Both rollers of a cart's belt conveyor use this shell, which carries the belt between two end discs. The discs' collars stand 420 mm apart, each with a spigot 57.68 mm in diameter and 16 mm long, and the belt's underside must run 31.5 mm from the axis. The taut belt pulls on the roller with 1,400 N spread over its length; one of the two rollers is also driven through its discs, with a peak of 24 N m, of which the belt at this pull takes 16 before it slips. The cart should be light, and 400 shells are needed a year.

For a light roller I start from drawn 6063-T6 tube, 63 mm outside with a 3 mm wall. Under 1,400 N spread over 420 mm the bending moment is 73.5 N m. With a modulus of 8,100 mm³ that is 9 MPa, and the tube bows by less than 0.1 mm, so the belt stays flat.

Each end is faced and bored to 57.6 mm, 17 mm deep, 1 mm more than the spigot, so the disc's collar seats on the tube's end. The spigot is 0.08 mm larger than the bore. The aluminium disc gives a little too, so that stretches the 2.7 mm wall to about 87 MPa and presses with 7.8 MPa. At a friction of 0.1, each end holds about 60 N m against the peak of 24, without pins or welds.

A 0.5 mm chamfer leads the disc in. The tube is anodised against wear, but the two seats are masked, because a coating there would change the fit.

The part in CadQuery (millimetres):

```python
"""Roller tube."""

import cadquery as cq

LEAD_IN = 0.5
ROLLER_D = 63
BELT_W = 442
V_STRIP_W = 6
V_STRIP_LEAN = 1
V_STRIP_IN = 1
V_STRIP_PLAY = 1
V_STRIP_X = BELT_W / 2 - V_STRIP_IN - V_STRIP_W / 2
ROLLER_L = 2 * (V_STRIP_X - V_STRIP_W / 2 + V_STRIP_LEAN - V_STRIP_PLAY)
ROLLER_WALL = 3
ROLLER_SEAT_D = 57.6
ROLLER_SEAT_L = 16
ROLLER_COLLAR = 4
ROLLER_TUBE_L = ROLLER_L - 2 * ROLLER_COLLAR


tube = (
    cq.Workplane("XY")
    .circle(ROLLER_D / 2)
    .circle(ROLLER_D / 2 - ROLLER_WALL)
    .extrude(ROLLER_TUBE_L / 2, both=True)
    .faces(">Z")
    .workplane()
    .hole(ROLLER_SEAT_D, ROLLER_SEAT_L + 1)
    .faces("<Z")
    .workplane()
    .hole(ROLLER_SEAT_D, ROLLER_SEAT_L + 1)
    .faces("<Z or >Z")
    .edges(cq.selectors.RadiusNthSelector(0))
    .chamfer(LEAD_IN)
)

result = tube
```
